The output shaft of a half-turn pneumatic unit also has to carry four separate 8 bar air lines and a 3 mm harness with small plugs; 600 a year. Take the plane of the racks as z = 0. Two module 1 racks mesh with their pitch lines 11 mm either side of the axis, giving up to 8.6 N m. Bearings of 25 and 20 mm bore sit at z −23.5 to −16.5 and 16 to 25. The tool flange has a 42 mm seat, 6 mm deep, with its floor at −30.5. It is held on a 16.5 mm radius by four M4 screws, 20° either side of the x axis, and two 4 mm dowels on the y axis, and takes the air at x ±6.4, y ±11.5. Fixed seals for a 20 mm shaft run between z = 30 and 54, with air entering at 33.75, 39.25, 44.75 and 50.25. Pull reaches 800 N. The shop drills no deeper than twelve diameters.

The passages size this shaft, not the torque: 8.6 N m through the 19 mm neck gives about 8 MPa of shear. A 7 mm bore, drilled from both ends, takes the harness. Round it, on a 6.3 mm radius, lie four air channels, with 0.95 mm of wall to the bore.

The shaft is 86.5 mm long. A 3.7 mm drill may go 44 mm, so I drill each channel from both ends and the holes meet. Reamed 4 mm mouths take plugs, which hold only 10 N each. Slanted 2.5 mm holes lead to the flange's air points, and 2 mm cross holes let air in between the seals.

It is turned from 16MnCr5 and hobbed with 22 teeth, 12 mm wide, with run-outs on both sides. Case hardening stops above the 42 mm hub, which keeps the M4 threads tough. Bearing seats and the 19.95 mm seal land are ground. A circlip groove above the smaller bearing carries the pull.

The part in build123d (millimetres):

```python
"""Pinion. The plane of the racks, z = 0 in the brief, is z = 48 here."""

import math
from collections import namedtuple
from build123d import *

Z = Vector(0, 0, 1)
BOTH = (-1, 1)
COARSE = {2.5: 0.45, 3: 0.5, 4: 0.7, 5: 0.8, 6: 1.0, 8: 1.25}
DRILL_POINT, JIG_POINT = 140, 118  # carbide drills of mill and lathe; steel drills of the drill press
Bore = namedtuple("Bore", "kind at way d depth lead pitch length", defaults=(0, 0, 0))


def drilled(at, way, d, depth, lead=0.0):
    return Bore("drilled", Vector(at), way.normalized(), d, depth, lead)


def reamed(at, way, d, length, lead=0.3):
    return Bore("reamed", Vector(at), way, d, length + 1, lead, 0, length)


def tapped(at, way, d, length, depth=None, pitch=None, lead=0.2):
    pitch = pitch or COARSE[d]
    return Bore("tapped", Vector(at), way, d, depth or length + 2.5 * pitch, lead, pitch, length)


def core_of(hole):
    """The drill that goes first."""
    return round(hole.d - 0.2, 1) if hole.kind == "reamed" else round(hole.d - hole.pitch, 2)


def point_of(d, angle=DRILL_POINT):
    return d / 2 / math.tan(math.radians(angle / 2))


def facing(at, way, x_dir=None):
    """A place at a point, with z along way."""
    return Plane(origin=Vector(at), x_dir=x_dir, z_dir=way).location


def drill(holes, point=DRILL_POINT):
    """Cuts these holes out of the piece that is being built."""
    for h in holes:
        r, core = h.d / 2, core_of(h) / 2
        wall = [(r + h.lead, 0), (r, h.lead)] if h.lead else [(r, 0)]
        wall += [(r, h.length), (core, h.length)] if h.length else []
        tip = 0 if h.kind in ("recess", "seat") or h.d > 25 else point_of(2 * core, point)
        section = Wire.make_polygon([(x, 0, z) for x, z in [(0, 0), *wall, (core, h.depth), (0, h.depth + tip)]])
        add(facing(h.at, h.way) * Solid.revolve(Face(section), 360, Axis.Z), mode=Mode.SUBTRACT)


def turn(profile, mode=Mode.ADD):
    """Revolves a closed run of (diameter, z) about z."""
    revolve(Face(Wire.make_polygon([(d / 2, 0, z) for d, z in profile])), Axis.Z, mode=mode)


def band(inner, outer, z0, z1):
    return [(inner, z0), (outer, z0), (outer, z1), (inner, z1)]


def groove(grooves, to):
    """Cuts grooves (floor diameter, z0, z1) that open at the diameter to."""
    for d, z0, z1 in grooves:
        turn(band(d, to, z0, z1), Mode.SUBTRACT)


def polar(radius, angle, z=0.0):
    return Vector(radius * math.cos(math.radians(angle)), radius * math.sin(math.radians(angle)), z)


MODULE, TEETH, PRESSURE_ANGLE, BACKLASH = 1, 22, 20, 0.05  # backlash on each of rack and pinion
PITCH_RADIUS = MODULE * TEETH / 2
BORE_Z = 48
FLANGE_TOP = 23.5
QUENCH_FILLET = 0.5
SLIP = 0.03
K5 = 0.005
MARK_D, MARK_DEPTH = 2, 0.5  # timing marks
LOWER_BEARING, UPPER_BEARING = (25, 37, 7), (20, 37, 9)
LOWER_BEARING_Z, UPPER_BEARING_Z = 24.5, 64
LOWER_SHOULDER = LOWER_BEARING_Z + LOWER_BEARING[2]
HUB_D, HUB_Z, HUB_BOLT_RADIUS, SHOULDER_D, HUB_MARK_X = 42, 17.5, 16.5, 27.5, 18.5
NECK_D, FACE_WIDTH, SHAFT_D, SHAFT_END, CABLE_BORE = 19, 12, 19.95, 104, 7
TEETH_Z = (BORE_Z - FACE_WIDTH / 2, BORE_Z + FACE_WIDTH / 2)
TIP_D = MODULE * (TEETH + 2)
SHIM_Z, SHIM, CIRCLIP = UPPER_BEARING_Z + UPPER_BEARING[2], 0.5, 1.2
CIRCLIP_TOP = SHIM_Z + SHIM + CIRCLIP
PORT_Z, SEAL_PITCH = 90, 5.5
CHANNELS = [(a, PORT_Z + k * SEAL_PITCH) for a, k in ((135, -1.5), (225, -0.5), (315, 0.5), (45, 1.5))]
CHANNEL_D, CHANNEL_RADIUS, CHANNEL_DEPTH = 3.7, 6.3, 44
PLUG_D = 4
PLUG_SEAT = 4.2
OUTPUT_PORT_X, OUTLET_Y, OUTLET_D, OUTLET_JOINS = 6.4, 11.5, 2.5, 30
OUTLETS = [Vector(math.copysign(OUTPUT_PORT_X, polar(1, a).X), math.copysign(OUTLET_Y, polar(1, a).Y), HUB_Z) for a, _ in CHANNELS]
CHANNEL_MOUTHS = [(polar(CHANNEL_RADIUS, a, z), way) for z, way in ((HUB_Z, Z), (SHAFT_END, -Z)) for a, _ in CHANNELS]
HUB_BOLTS = [polar(HUB_BOLT_RADIUS, a) for a in (20, 160, 200, 340)]
HUB_DOWELS = [polar(HUB_BOLT_RADIUS, a) for a in (90, 270)]
JOURNALS = [(LOWER_BEARING[0] + K5, LOWER_BEARING_Z, LOWER_SHOULDER), (UPPER_BEARING[0] + K5, UPPER_BEARING_Z - 0.5, CIRCLIP_TOP - 1.3)]
PINION_OUTSIDE = [(HUB_D - 1.03, HUB_Z), (HUB_D - 0.03, HUB_Z + 0.5), (HUB_D - 0.03, FLANGE_TOP - 0.3), (HUB_D - 0.63, FLANGE_TOP), (SHOULDER_D, FLANGE_TOP), (SHOULDER_D, LOWER_BEARING_Z),
                  (JOURNALS[0][0], LOWER_BEARING_Z), (JOURNALS[0][0], LOWER_SHOULDER - 0.5), (TIP_D, LOWER_SHOULDER), (TIP_D, TEETH_Z[1] - 0.5), (TIP_D - 1, TEETH_Z[1]),
                  (JOURNALS[1][0], TEETH_Z[1]), (JOURNALS[1][0], CIRCLIP_TOP), (SHAFT_D, CIRCLIP_TOP), (SHAFT_D, SHAFT_END - 1.7), (SHAFT_D - 1.1, SHAFT_END)]
PINION_INSIDE = [(CABLE_BORE + 0.6, SHAFT_END), (CABLE_BORE, SHAFT_END - 0.3), (CABLE_BORE, HUB_Z + 0.3), (CABLE_BORE + 0.6, HUB_Z)]
HOB_RUN_OUTS = [(NECK_D, LOWER_SHOULDER, TEETH_Z[0]), (NECK_D, TEETH_Z[1], JOURNALS[1][1])]
CIRCLIP_GROOVE = (19, CIRCLIP_TOP - 1.3, CIRCLIP_TOP)  # DIN 471 20 x 1.2
PINION_HOLES = [
    *[tapped(p + Z * HUB_Z, Z, 4, FLANGE_TOP - HUB_Z + 1.5) for p in HUB_BOLTS],
    *[reamed(p + Z * HUB_Z, Z, 4 + SLIP, FLANGE_TOP - HUB_Z + 0.5) for p in HUB_DOWELS],
    *[reamed(at, way, PLUG_D + SLIP, PLUG_SEAT, 0) for at, way in CHANNEL_MOUTHS],
    drilled((HUB_MARK_X, 0, HUB_Z), Z, MARK_D, MARK_DEPTH),  # timing mark: at one end of the half turn it faces a mark on the unit's body
]
OUTLET_RUNS = [polar(CHANNEL_RADIUS, a, OUTLET_JOINS) - at for (a, _), at in zip(CHANNELS, OUTLETS)]
PINION_DRILLINGS = [
    *[drilled(at, way, CHANNEL_D, CHANNEL_DEPTH) for at, way in CHANNEL_MOUTHS],
    *[drilled(at - run.normalized(), run, OUTLET_D, round(run.length)) for at, run in zip(OUTLETS, OUTLET_RUNS)],
    *[drilled(polar(SHAFT_D / 2, a, z), polar(-1, a), 2, 3, 0.4) for a, z in CHANNELS],  # countersunk and polished: the seals pass nothing else on the land
]


def tooth_gaps():
    """The involute gaps of the pinion, one tooth on +x."""
    base, root = PITCH_RADIUS * math.cos(math.radians(PRESSURE_ANGLE)), PITCH_RADIUS - 1.25 * MODULE
    involute = lambda r: math.degrees(math.tan(math.acos(base / r)) - math.acos(base / r))
    half = lambda r: 90 / TEETH + math.degrees(BACKLASH / 2 / PITCH_RADIUS) - involute(PITCH_RADIUS) + involute(r)
    radii = [base + (TIP_D / 2 + 0.2 - base) * (k / 4) ** 1.5 for k in range(5)]
    with BuildSketch(mode=Mode.PRIVATE) as gap:
        with BuildLine():
            for s in BOTH:
                Spline(*[polar(r, s * half(r)) for r in radii])
            ThreePointArc(polar(base, half(base)), (root, 0), polar(base, -half(base)))
            Line(polar(radii[-1], half(radii[-1])), polar(radii[-1], -half(radii[-1])))
        make_face()
    with BuildSketch(Plane.XY.offset(TEETH_Z[0])) as gaps:
        with PolarLocations(0, TEETH, start_angle=180 / TEETH):
            add(gap.sketch)
    return gaps.sketch


gaps = tooth_gaps()
with BuildPart() as pinion:
    turn(PINION_OUTSIDE + PINION_INSIDE)
    groove([CIRCLIP_GROOVE], HUB_D)
    with BuildSketch(Plane.XZ):
        for d, z0, z1 in HOB_RUN_OUTS:
            with Locations((d / 2, z0)):
                RectangleRounded(HUB_D / 2, z1 - z0, QUENCH_FILLET, align=Align.MIN)
    revolve(axis=Axis.Z, mode=Mode.SUBTRACT)
    extrude(gaps, FACE_WIDTH, dir=Z, mode=Mode.SUBTRACT)
    drill(PINION_HOLES)
    drill(PINION_DRILLINGS, JIG_POINT)

result = pinion.part
```
